At each end of its stroke an air cylinder's piston needs a soft stop. An air cushion has already taken most of the speed; this part takes the last blow and then holds the piston against full thrust, 754 N normally and 1,257 N at 10 bar.

Take the piston's end face as Z = 0. From it rises a 23 mm hub, with a groove at its root 21 mm in diameter, from Z 0 to 1.6. The face is flat out to 38 mm. At the end of the stroke the cap's flat face stands at Z 4; it reaches from 24.6 to 38.9 mm diameter. One 2 mm hole opens in it, 15.85 mm from the axis: the cushion's bleed, which leads through a needle valve to the cap's bore. Air enters through the bore inside that ring and must still reach the whole piston face when the piston has to start back. Give under load may not exceed 1.3 mm.

It has to go on by hand without tools, and lives in greased, filtered air. 6,000 a year.

A ring of polyurethane, moulded in one piece, does both jobs: it springs, and it holds itself on. Its inner lip is 21 mm in bore and 1.5 mm thick. It stretches about 10% to pass the 23 mm hub, then closes into the groove.

Above the lip the bore opens to 24.4 mm, so the pad stands free of the hub. The pad is 31 mm outside and 4 mm high, which puts its top at the cap's face when the stroke ends. Both walls taper slightly for release from the mould.

The top lies within the cap's flat ring. Its outer edge laps 0.45 mm over the bleed hole, which leaves most of the hole open. Four channels, 2 mm wide and 0.7 mm deep, cross it. Without them the ring would seal against the cap, and starting air would at first act only on the middle of the piston, and reach the rest slowly, through the needle valve and the bleed hole. About 229 mm² of contact remains, so the pressure is 3.3 MPa at 754 N and 5.5 MPa at 1,257 N. The give at that load is still to be tested.

The model, in OpenSCAD:

```openscad
// Buffer.

$fn = 96;
eps = 0.01;

BORE = 40;
PISTON_HALF_L = 14;
BUFFER_GROOVE = [21, PISTON_HALF_L, 15.6];
BUFFER_D = 31;
BUFFER_PAD_D = 24.4;
BUFFER_L = 4;
BUFFER_LIP = 1.5;
VENT_COUNT = 4;
VENT_W = 2;
VENT_DEPTH = 0.7;

BUFFER = [
    [BUFFER_GROOVE[0], 0],
    [BUFFER_D, 0],
    [BUFFER_D - 0.4, BUFFER_L],
    [BUFFER_PAD_D + 0.4, BUFFER_L],
    [BUFFER_PAD_D, BUFFER_LIP],
    [BUFFER_GROOVE[0], BUFFER_LIP]
];

// Half section of a round piece, from [diameter, height] points.
module half_section(points) {
    polygon([for (p = points) [p[0] / 2, p[1]]]);
}

difference() {
    rotate_extrude()
        half_section(BUFFER);

    for (i = [0 : VENT_COUNT - 1])
        rotate([0, 0, 45 + i * 360 / VENT_COUNT])
            translate([BORE / 4 - BORE / 6, -VENT_W / 2, BUFFER_L - VENT_DEPTH])
                cube([BORE / 3, VENT_W, VENT_DEPTH + eps]);
}
```
